Six posts hold the top plate of a quadcopter 28 mm above its deck, which comes to 9,000 posts a year. At each end an M3 screw comes through a plate and reaches 6 mm into the post. Plastic forks on the side panels also clip round it from the side, near both ends, so it has to be smooth and the same all the way round. The worst steady load is 60 N along its axis, if one post takes all the push of the battery at full thrust. There is room for 8 mm across. Every gram costs flight time.

A round post suits the clips, because it needs no turning to an angle when it is screwed in. I make it 5 mm across, which leaves 1 mm of wall round an M3 thread. That ring has 12.6 mm² of section, so 60 N gives under 5 MPa.

The length is 28 mm, set by the two plates. Both ends are tapped 8 mm deep, 2 mm more than the screws reach, and the tapping drill goes to 10 mm. The ends are alike, so the post can't be fitted upside down. A 0.3 mm chamfer breaks the edges.

It is turned from 6061-T6 bar and anodised. One weighs about 1.1 g; in steel the six would add some 13 g.

The model, in OpenSCAD:

```openscad
// Standoff.

$fn = 96;

STANDOFF_L = 28;
STANDOFF_D = 5;
STANDOFF_THREAD = 8;
POST_CHAMFER = 0.3;
diameter = STANDOFF_D;
length = STANDOFF_L;
eps = 0.01;

module post(d, h, c) {
    rotate_extrude()
        polygon([
            [0, 0],
            [d / 2 - c, 0],
            [d / 2, c],
            [d / 2, h - c],
            [d / 2 - c, h],
            [0, h]
        ]);
}

// Goes down from z = 0.
module hole(r, depth) {
    translate([0, 0, -depth])
        cylinder(r = r, h = depth + eps);
}

module threaded_hole() {
    hole(1.5, STANDOFF_THREAD);
    hole(1.25, STANDOFF_THREAD + 2);
}

difference() {
    post(diameter, length, POST_CHAMFER);
    translate([0, 0, length]) threaded_hole();
    rotate([180, 0, 0]) threaded_hole();
}
```
